We need a filler for the flank pockets of a soft swimming robot. The hull is sealed and full of air, and the filler keeps its lift: it stops sea water, up to 5 kPa, from pushing the 3 mm rubber flank inwards. X runs aft from the nose, Y up from the tail's axis, in mm.

The pocket is 10 deep, between the flank and a hard box that covers X 92 to 176, Y -16 to 48. Its corners, R1.5: (124,45) (124,-27) (131,-27) (131,-41) (177,-41) (204,-32) (204,-2) (192,-2) (192,45) (180,45) (180,34) (173,34) (173,45). A post fills X 168 to 180, Y -19.5 to -6.

On the left, a reed switch 13 x 3 x 3 sits against the flank, centred at (137,-16), and its leads leave aft and go under the box. A wire connector's tip, 8 across, pokes 3 mm in at (192,-11) on one face. One shape should serve both flanks. Four a year.

The piece must be light and must not shrink under pressure, so it is rigid closed-cell polyurethane foam. At 100 kg/m³ it bears about 0.8 MPa, far above 5 kPa. I cut it by laser from 10 mm sheet: the full pocket depth, so the flank rests on it and it rests on the box.

The outline follows the pocket with 0.3 mm of play, and a hole clears the post. That leaves about 54 mL, which weighs 54 x 0.1 = 5.4 g. It adds no lift to the dry hull, whose pocket displaces the same water when empty; it only keeps the flank from giving that room up. In a flooded hull it would lift 54 x (1.025 - 0.1) = 50 g.

A 26 x 9 mm window takes the reed switch at its front upper corner. It reaches 7.5 mm below the box's edge, so the leads have a way out. A 12 mm hole clears the connector's tip. Both openings go right through, so the same piece can lie in either flank.

The part in build123d (millimetres):

```python
"""Flank float. One outline serves both flanks. The window takes the reed switch, and lets its leads out under the box; the hole clears a wire nut's tip."""

from build123d import *

MEMBRANE_T = 0.13  # Nafion 115
BORDER_T = 0.12
PLAY = 0.3  # round a cut layer in its moulded seat
CATHOLYTE, ANOLYTE = 5, 2  # depths of the two liquids
REBATE = MEMBRANE_T + BORDER_T
ANODE_DEPTH = REBATE + ANOLYTE
FLOOR = {"dorsal": 3, "pelvic": 3, "pectoral": 1.5, "tail": 1}  # the skin under a recess
LEAD_IN = 1  # here the room round the wire nut
FLOAT_T = 10
FLOAT = [(124, 45), (124, -27), (131, -27), (131, -41), (177, -41), (204, -32), (204, -2), (192, -2), (192, 45), (180, 45), (180, 34), (173, 34), (173, 45)]
BOX_POST = [(168, -19.5), (180, -19.5), (180, -6), (168, -6)]  # stands through the float, and holds the box's lower rear corner
POCKET_R = 1.5
ROOT_AT, ROOT_RAKE = (73, -8), 18
FAN_CENTRE = (-20, 0)
FIN_RIBS = [(18, 50), (7, 56), (-1, 82), (-8.5, 56), (-19, 50)]  # angle, and the radius from which it runs to the edge
MAGNET_AT = 83
MAGNET_SUNK = 1.2
REED, REED_WINDOW = (13, 3, 3), (26, 9)
NUT_D = 10
REAR_NUT = (192, -11)


def outline(corners):
    """A face through corners (x, y), or (x, y, radius) where they are round."""
    with BuildSketch() as sketch:
        with BuildLine():
            Polyline([c[:2] for c in corners], close=True)
        make_face()
        for x, y, radius in (c for c in corners if len(c) == 3):
            fillet(sketch.vertices().sort_by_distance((x, y, 0))[0], radius)
    return sketch.sketch.face()


def inset(face, amount):
    with BuildSketch() as sketch:
        add(face)
        offset(amount=-amount)
    return sketch.faces().sort_by(SortBy.AREA)[-1]


def ray(angle, radius, aside=0):
    """A point on one of the pectoral fin's rays, or beside it."""
    return Vector(FAN_CENTRE) + Vector(radius, aside).rotate(Axis.Z, angle)


def skin_t(kind, anode):
    return FLOOR[kind] + (ANODE_DEPTH if anode else CATHOLYTE)


def magnet_place():
    angle = FIN_RIBS[-1][0]
    return Pos(ray(angle, MAGNET_AT) + Vector(0, 0, MAGNET_SUNK - skin_t("pectoral", True))) * Rot(0, 0, angle) * Rot(0, 90, 0)


def float_outline():
    with BuildSketch() as sketch:
        add(outline([(*c, POCKET_R) for c in FLOAT]))
        add(outline([(*c, POCKET_R) for c in BOX_POST]), mode=Mode.SUBTRACT)
    return sketch.sketch.face()


def reed_at():
    """Behind the flank, opposite the folded fin's magnet."""
    at = spot(Pos(ROOT_AT) * Rot(0, 0, ROOT_RAKE) * magnet_place())
    return round(at.X), round(at.Y)


def spot(place, x=0, y=0, z=0):
    return (place * Pos(x, y, z)).position


(x, y), (length, height) = reed_at(), REED_WINDOW
with BuildPart() as block:
    with BuildSketch():
        add(inset(float_outline(), PLAY))
        with Locations((x - REED[0] / 2 - PLAY, y + REED[1] / 2)):
            RectangleRounded(length, height, PLAY, align=(Align.MIN, Align.MAX), mode=Mode.SUBTRACT)
        with Locations(REAR_NUT):
            Circle(NUT_D / 2 + LEAD_IN, mode=Mode.SUBTRACT)
    extrude(amount=FLOAT_T)

result = block.part
```
